Between the white centre and side panels of a robotic mower's shell runs a narrow blue accent strip. This is the left one; 10,000 are needed a year. Positions are from the centre line at ground level, x left and y rearward.

- It fills the room between two seams that are about 10 mm apart along most of the length and about 21 mm at y = -250.
- The front seam runs from (90, -264) to (130, -253), the rear one from (140, 222) to (110, 218).
- Every joint is 0.8 mm wide, half on each side of its seam.
- Its top continues the given outer surface of the shell. An ASA deck lies 3 mm below that.
- Wells in the deck, 8 mm across and 15 mm below the outer surface (its height there rounded to a whole millimetre), stand at (112, -250), (133, -145), (143, -20), (143, 100) and (133, 192). Each has a 3.3 mm hole through its 2.5 mm floor.
- Twigs scrape along it, and the sun shines on it all season. Paint isn't available.

Scraping twigs and no paint call for a colour that goes right through, so the strip is injection moulded in blue ASA. It is almost half a metre long, but the deck is the same plastic, so its end joints move only as far as the two differ in temperature.

Over most of its length only about 9 mm of width is left after the joints. There is no room for screws side by side, so a single row of five bosses follows the middle. They are 92 to 125 mm apart, and each is 5.8 mm across at its foot, inside an 8 mm well. Thread-forming 2.9 mm screws come up through the deck, so nothing shows on top.

The wall is 2.5 mm, which keeps the strip 0.5 mm clear of the deck; pressed harder, it rests there. All edges stand 0.4 mm inside their seams.

The part in CadQuery (millimetres):

```python
"""Left strip."""

import math
import cadquery as cq

SECTIONS = [
    [(228, -249, 81), (217, -262, 81), (201, -274, 81), (181, -286, 81), (156, -296, 81), (125, -305, 81), (88, -311, 81), (45, -318, 81), (0, -321, 81)],
    [(238, -236, 81), (228, -250, 91), (213, -264, 101), (194, -276, 111), (170, -288, 120), (139, -297, 127), (99, -305, 131), (51, -312, 133), (0, -316, 134)],
    [(246, -218, 81), (238, -233, 101), (226, -248, 120), (209, -262, 136), (185, -274, 148), (152, -284, 157), (109, -292, 162), (57, -297, 165), (0, -300, 166)],
    [(252, -197, 81), (247, -211, 111), (237, -225, 135), (221, -237, 152), (196, -245, 165), (161, -252, 173), (116, -258, 181), (61, -261, 185), (0, -263, 187)],
    [(257, -169, 81), (253, -180, 117), (246, -190, 146), (229, -197, 165), (204, -202, 177), (169, -207, 190), (123, -211, 201), (65, -213, 209), (0, -214, 212)],
    [(260, -133, 81), (257, -139, 120), (249, -145, 153), (235, -148, 177), (210, -150, 191), (175, -154, 208), (129, -157, 223), (68, -158, 231), (0, -158, 235)],
    [(260, -90, 81), (255, -91, 119), (247, -94, 155), (235, -96, 185), (213, -96, 206), (179, -98, 223), (133, -100, 240), (71, -101, 249), (0, -101, 253)],
    [(257, -46, 81), (252, -45, 117), (243, -45, 152), (229, -46, 185), (211, -47, 214), (180, -47, 236), (136, -49, 252), (74, -49, 260), (0, -49, 264)],
    [(254, -6, 81), (249, -9, 117), (239, -7, 149), (224, -4, 180), (206, -3, 213), (181, -4, 242), (140, -6, 258), (77, -6, 265), (0, -7, 269)],
    [(257, 27, 81), (251, 15, 122), (239, 14, 155), (223, 24, 180), (205, 32, 210), (182, 32, 242), (145, 29, 261), (81, 27, 266), (0, 26, 271)],
    [(267, 54, 81), (258, 40, 131), (246, 36, 172), (232, 45, 196), (208, 58, 214), (185, 62, 240), (152, 58, 260), (86, 54, 267), (0, 53, 271)],
    [(276, 83, 81), (269, 73, 141), (252, 71, 188), (239, 76, 216), (214, 86, 226), (189, 90, 241), (157, 84, 259), (90, 81, 266), (0, 81, 270)],
    [(273, 121, 81), (273, 118, 146), (256, 118, 197), (239, 120, 230), (213, 123, 235), (187, 123, 248), (157, 116, 259), (92, 115, 262), (0, 116, 268)],
    [(274, 161, 81), (273, 165, 145), (254, 167, 195), (238, 168, 228), (210, 166, 234), (180, 166, 251), (151, 161, 252), (88, 160, 256), (0, 162, 261)],
    [(274, 192, 81), (265, 204, 137), (248, 210, 179), (237, 211, 208), (210, 209, 219), (176, 213, 236), (137, 213, 235), (78, 215, 242), (0, 215, 246)],
    [(263, 211, 81), (251, 230, 123), (244, 243, 156), (234, 245, 176), (209, 246, 192), (175, 258, 209), (129, 265, 216), (69, 267, 224), (0, 268, 227)],
    [(255, 228, 81), (245, 248, 109), (234, 262, 129), (221, 268, 142), (200, 276, 158), (169, 291, 176), (121, 300, 189), (63, 304, 197), (0, 305, 200)],
    [(248, 245, 81), (237, 261, 94), (222, 273, 103), (204, 283, 110), (184, 296, 121), (153, 307, 133), (109, 314, 143), (56, 319, 149), (0, 319, 151)],
    [(240, 257, 81), (230, 269, 81), (212, 280, 81), (190, 295, 81), (164, 306, 81), (131, 315, 81), (93, 320, 81), (48, 324, 81), (0, 324, 81)],
]
CREASE_Z = 80
PANEL_WALL = 2.5
GAP = 0.4  # from the middle of a seam to each panel
CENTRE_SEAM = [(0, -294), (45, -291), (72, -285), (88, -276), (99, -260), (109, -229), (118, -195), (129, -130), (137, -45), (140, 50), (137, 125), (130, 180), (120, 218), (111, 233), (98, 240), (52, 247), (0, 249)]
SIDE_SEAM = [(124, -250, 181), (130, -210, 198), (140, -135, 225), (147, -45, 248), (150, 50, 258), (147, 125, 256), (140, 180, 244), (132, 225, 229), (130, 255, 215), (138, 277, 198), (162, 283, 183), (194, 271, 174), (218, 255, 172), (231, 241, 177), (236, 226, 188), (236, 204, 205), (234, 176, 219), (233, 143, 225), (231, 114, 224), (232, 86, 215), (235, 62, 200), (236, 42, 186), (235, 17, 179), (236, -30, 174), (239, -95, 171), (237, -143, 168), (230, -180, 167), (218, -208, 166), (203, -230, 166), (184, -247, 166), (163, -260, 166), (144, -269, 167), (133, -270, 169), (125, -263, 175)]
STRIP_ENDS = [(90, -264), (130, -253), (170, -150), (170, 150), (140, 222), (110, 218)]  # the field in which a strip fills the room between two panels
WELL_DEPTH = 15
STRIP_BOSSES = [(112, -250), (133, -145), (143, -20), (143, 100), (133, 192)]
PILOT = {2.9: 2.3, 3.5: 2.8, 4.2: 3.4}  # holes for thread-forming screws


def whole(half):
    """A closed outline from its half on the +x side."""
    return [*half, *[(-p[0], *p[1:]) for p in half[::-1] if p[0]]]


def faired(points):
    """Points on the smooth curve that the given ones guide, twice as close."""
    fine = [points[0]]
    for k in range(1, len(points)):
        fine += [(points[k - 1] + points[k]) / 2, (points[k - 1] + points[k] * 6 + points[k + 1]) / 8 if k < len(points) - 1 else points[k]]
    return [fine[0], *[(a + b * 4 + c) / 6 for a, b, c in zip(fine, fine[1:], fine[2:])], fine[-1]]


def skin(depth=0):
    """The shell's outer form, or what lies deeper than depth under it: a loft through the faired sections."""
    rows = [faired([cq.Vector(p) for p in whole(row)]) for row in SECTIONS]
    rows = list(zip(*[faired(line) for line in zip(*rows)]))
    last, far = len(rows) - 1, len(rows[0]) - 1

    def sunk(i, j):
        normal = (rows[min(i + 1, last)][j] - rows[max(i - 1, 0)][j]).cross(rows[i][min(j + 1, far)] - rows[i][max(j - 1, 0)])
        if i in (0, last) and j in (0, far):
            normal = (rows[i][abs(j - 1)] - rows[abs(i - 1)][j]).cross(cq.Vector(0, 0, 1))
        if i in (0, last) or j in (0, far):
            normal = cq.Vector(normal.x, normal.y, 0)
        return rows[i][j] - normal.normalized() * math.copysign(depth, normal.dot(rows[i][j] - cq.Vector(0, 0, CREASE_Z)))

    wires = [
        cq.Wire.assembleEdges([cq.Edge.makeSpline([sunk(i, j) for j in range(far + 1)], parameters=list(range(far + 1)))])
        for i in range(last + 1)
    ]
    dome = next(f for f in cq.Solid.makeLoft(wires).Faces() if f.geomType() == "BSPLINE")
    return cq.Solid.makeSolid(cq.Shell.makeShell([dome, cq.Face.makeFromWires(dome.outerWire())]))


def height(body, x, y):
    line = cq.Edge.makeLine(cq.Vector(x, y, 0), cq.Vector(x, y, 400))
    return max(v.Z for v in line.intersect(body).Vertices())


def grown(points, by):
    """A closed run of plan points, counter-clockwise, moved outward."""
    points = [cq.Vector(p.x, p.y, 0) for p in points]
    ways = [(p - a).normalized() + (b - p).normalized() for a, p, b in zip(points[-1:] + points, points, points[1:] + points[:1])]
    return [p + cq.Vector(w.y, -w.x, 0).normalized() * by for p, w in zip(points, ways)]


def spaced(points, count):
    """Evenly spaced points on the closed curve through the given ones."""
    points = [cq.Vector(p) for p in points]
    curve = cq.Edge.makeSpline([*points, points[0]], tangents=[(points[1] - points[-1]).normalized()] * 2, scale=False)
    return [curve.positionAt(k / count) for k in range(count)]


def closed(points):
    ends = [(points[1] - points[-1]) / 2, (points[0] - points[-2]) / 2]
    return cq.Wire.assembleEdges([cq.Edge.makeSpline(points, ends, periodic=True, parameters=list(range(len(points) + 1)), scale=False)])


def field(seam, grow):
    """All that lies over and under a panel's outline, grown all round."""
    solid = cq.Solid.extrudeLinear(closed(grown(seam, grow)), [], cq.Vector(0, 0, 200))
    return cq.Workplane(obj=solid).translate((0, 0, 100))


def panel_room(outside, bosses):
    """What lies under a panel, less its screw bosses."""
    room = cq.Workplane(obj=skin(PANEL_WALL))
    boss = (
        cq.Workplane("XZ")
        .polyline([(PILOT[2.9] / 2 + 0.05, 0), (2.9, 0), (3.15, 24), (PILOT[2.9] / 2 - 0.2, 24)])
        .close()
        .revolve(360, (0, 0, 0), (0, 1, 0))
    )
    for x, y in bosses:
        room = room.cut(boss.translate((x, y, round(height(outside, x, y)) - WELL_DEPTH)))
    return room


def make_left_strip():
    outside = skin()
    dome = max(outside.Faces(), key=lambda f: f.Area())
    centre_seam = spaced(whole(CENTRE_SEAM), 100)
    side_seam = [dome.positionAt(*dome.paramAt(p)) for p in spaced(SIDE_SEAM[::-1], 100)]
    return (
        cq.Workplane("XY", origin=(0, 0, 100))
        .polyline(STRIP_ENDS)
        .close()
        .offset2D(-GAP, "intersection")
        .extrude(200)
        .cut(field(side_seam, GAP))
        .cut(field(centre_seam, GAP))
        .cut(panel_room(outside, STRIP_BOSSES))
        .intersect(cq.Workplane(obj=outside))
    )


result = make_left_strip()
```
